Each coil of a dry-type transformer is wound on a rigid insulating former, which then slides over an earthed core leg of 260 x 110 mm and keeps the 240 V inner winding off it. From the leg's centre, its inside must lie at 57 mm on the long sides, where packing 250 mm wide backs it, and at 150 mm at the ends, where wedges 16 mm wide stand at 0 and 46 mm either side; outside, aluminium foil 360 mm high lies directly on the long sides, and sticks 8 mm wide at 0 and 50 mm either side hold it off the ends, except that at one end the foil's start lead, 40 mm wide and 8 mm thick on a 2 mm packer, stands 34 mm to one side in place of a stick. The yokes above and below are 420 mm apart, a fault presses the foil inward with about 1.1 MPa, the winding may average 190 °C and reach 220 °C at its hottest spot, three coils share a narrow case, and 900 are needed a year.

Three jobs meet here: a winding core, insulation to earth, and a wall that passes the fault's push to the leg.

I make it as a closed rectangular tube of glass cloth and heat-resistant resin, wound and cured on the coil's own mandrel. That gives the inside of 300 x 114 mm directly, with 3 mm corners and no seam for the voltage to creep through.

The wall is 2 mm. It need not span much, because packing backs the long sides, and at the ends each stick has a wedge behind its full width, so the push goes straight through. Only the start lead is backed in part: it covers 14 to 54 mm from the middle, and its wedge 38 to 54 mm. There the foil itself bridges the 34 mm from the middle stick to that wedge, as it bridges 42 mm between sticks elsewhere. Its ten inner turns, each 1 mm thick and bonded to the next, bend under 1.1 MPa to 1.1 x 34² / (2 x 10²) = 6.4 MPa, and are so stiff that little of the push reaches the 2 mm wall between the wedges. More wall would cost width: each extra millimetre widens the row of three coils by 6 mm.

The height is 416 mm, 2 mm short of each yoke. It stands 28 mm past the foil at both ends, which lengthens the path over the surface from live edge to earthed leg.

The model, in CadQuery:

```python
"""Coil form."""

import cadquery as cq

LEG_W = 110
STACK = 260
WINDOW_H = 420
FORM_T, FORM_R, FORM_H, FORM_PLAY, WEDGE_ROOM = 2, 3, WINDOW_H - 4, 2, 20
FORM_X, FORM_Y = STACK / 2 + WEDGE_ROOM, LEG_W / 2 + FORM_PLAY
FLAT_Y = FORM_Y - FORM_R  # half the flat of every layer's end


def layer_block(x, y, height):
    """One block of a coil's layer; the corner radius grows with the build."""
    return cq.Workplane("XY").box(2 * x, 2 * y, height).edges("|Z").fillet(y - FLAT_Y)


x = FORM_X
y = FORM_Y
wall = FORM_T
height = FORM_H

result = layer_block(x + wall, y + wall, height).cut(layer_block(x, y, height))
```
